Needed: the seat for a profile guide rail on one 2,730 mm track bay of a travelling loading arm, 720 a year.

- The rail is 45 wide at its foot and runs on across several bays. Its M12 screws stand every 105 mm, the first 52.5 from the bay's end, and reach 19 mm below its foot.
- The seat lies on a welded box beam with 8 mm walls, whose top is 22 mm under the rail's foot.
- The rail must come out straight, and in line with the next bay, without being measured in screw by screw.
- Loads on one rail: 33 kN down, 11 kN up, 3 kN sideways.
- Room across, from the rail's middle: 40 toward the track's middle, 70 outward. Beside the rail, nothing may stand more than 9 above its foot, where the carriage's blocks pass.

Welding pulls a box beam out of true, so the seat has to be machined afterwards. I weld on a 60 × 25 mm bar of S355 and mill it on the finished bay down to 22 mm.

The cut leaves a shoulder 7.5 wide and 3 high along one side. The rail is pushed against it and screwed down, so one milled edge sets the straightness, and the bays are lined up by the same edge. At 3 mm it stays well under the blocks, and it also backs the rail against side load one way; the screws' grip takes the other.

Twenty-six M12 threads at 105 pitch run through the 22 mm. The screws use 19 of that and stop short of the beam's thin wall, which therefore needs no holes. The pitch divides the bay exactly, 26 × 105 = 2,730, so the spacing carries on over the joint.

The part in CadQuery (millimetres):

```python
"""Rail bed."""

import math
import cadquery as cq

TRACK_BAY = 2730
BED_STOCK, BED_H, BED_LIP = 25, 22, 7.5  # the bar under the rail: its height before and after milling, and the width of its datum shoulder
RAIL = (45, 38)
RAIL_SCREW_PITCH = 105


def bed_bar(seat_w):
    """The flat bar from which a seat of this width is milled."""
    return 10 * math.ceil((seat_w + BED_LIP) / 10), BED_STOCK


seat_w = RAIL[0]

(width, height), edge = bed_bar(seat_w), seat_w / 2 + BED_LIP

result = (
    cq.Workplane("YZ")
    .polyline([
        (edge - width, -BED_H),
        (edge, -BED_H),
        (edge, height - BED_H),
        (seat_w / 2, height - BED_H),
        (seat_w / 2, 0),
        (edge - width, 0),
    ])
    .close()
    .extrude(TRACK_BAY / 2, both=True)
    .copyWorkplane(cq.Workplane("XY"))
    .rarray(RAIL_SCREW_PITCH, 1, TRACK_BAY // RAIL_SCREW_PITCH, 1)
    .hole(12, BED_H)
)
```
